Please design the cover for the battery bay in the side of our mobile robot. The bay opens in an upright sheet skirt. The opening is 352 mm wide and reaches from the skirt's lower edge, 176 mm above the floor, up to 304 mm. The skirt's face stays flat up to 328 mm, where it starts to bend inward, and sideways to at least 290 mm from the opening's middle. Two M4 nuts sit in it, 205 mm to each side of the middle and 319 mm above the floor. The cover comes off for each battery change, so it carries two bow handles with M4 threads 64 mm apart. It keeps out dust and fingers and takes the odd knock from a shoe, but no load. Both sides of the robot have the same bay, which makes 60 covers a year.

A flat sheet that laps over the opening is enough here, since nothing loads it. It is laser-cut from 2 mm 5052, without a bend, and weighs about 0.35 kg, so one person lifts it off easily.

At the bottom it is 364 mm wide, 6 mm past the opening on each side. It widens to 470 mm at the top, because the nuts lie 205 mm out, well beyond the opening. Its upper edge is at 329 mm, just where the skirt starts to bend, which puts the two screws 10 mm below it on the flat face. The lower edge is level with the skirt's.

Two screws at the top hold it, so it comes off quickly. The lower edge just lies against the skirt. The handles stand upright, 152 mm to each side of the middle, one for each hand. The corners are rounded 2 mm. Laser cutting leaves sharp edges, and hands meet them at each battery change, so the outline is broken 0.3 mm on both faces.

The model, in CadQuery:

```python
"""Battery door. x runs along the robot, y is the height."""

import cadquery as cq

PAN_TOP = 335
SKIRT_Z = 176
DOOR_T, DOOR_LOW, DOOR_TOP, HANDLE_Y, HANDLE_Z, HANDLE_PITCH = 2, 182, 235, 152, 226, 64
DOOR_SCREWS = [(y, 319) for y in (-205, 205)]
CLEAR = {2.5: 2.9, 3: 3.4, 4: 4.5, 5: 5.5, 6: 6.6, 8: 9}
EDGE_BREAK = 0.3  # on the cut edges that a hand meets

handle_screws = [(u, HANDLE_Z + v) for u in (-HANDLE_Y, HANDLE_Y) for v in (-HANDLE_PITCH / 2, HANDLE_PITCH / 2)]

door = (
    cq.Workplane("XY")
    .polyline([(DOOR_LOW, SKIRT_Z), (DOOR_TOP, PAN_TOP - 6), (-DOOR_TOP, PAN_TOP - 6), (-DOOR_LOW, SKIRT_Z)])
    .close()
    .extrude(DOOR_T)
    .edges("|Z")
    .fillet(2)
    .faces("|Z")
    .edges()
    .chamfer(EDGE_BREAK)
    .faces(">Z")
    .workplane(origin=(0, 0, DOOR_T))
    .pushPoints(DOOR_SCREWS + handle_screws)
    .hole(CLEAR[4])
)

result = door
```
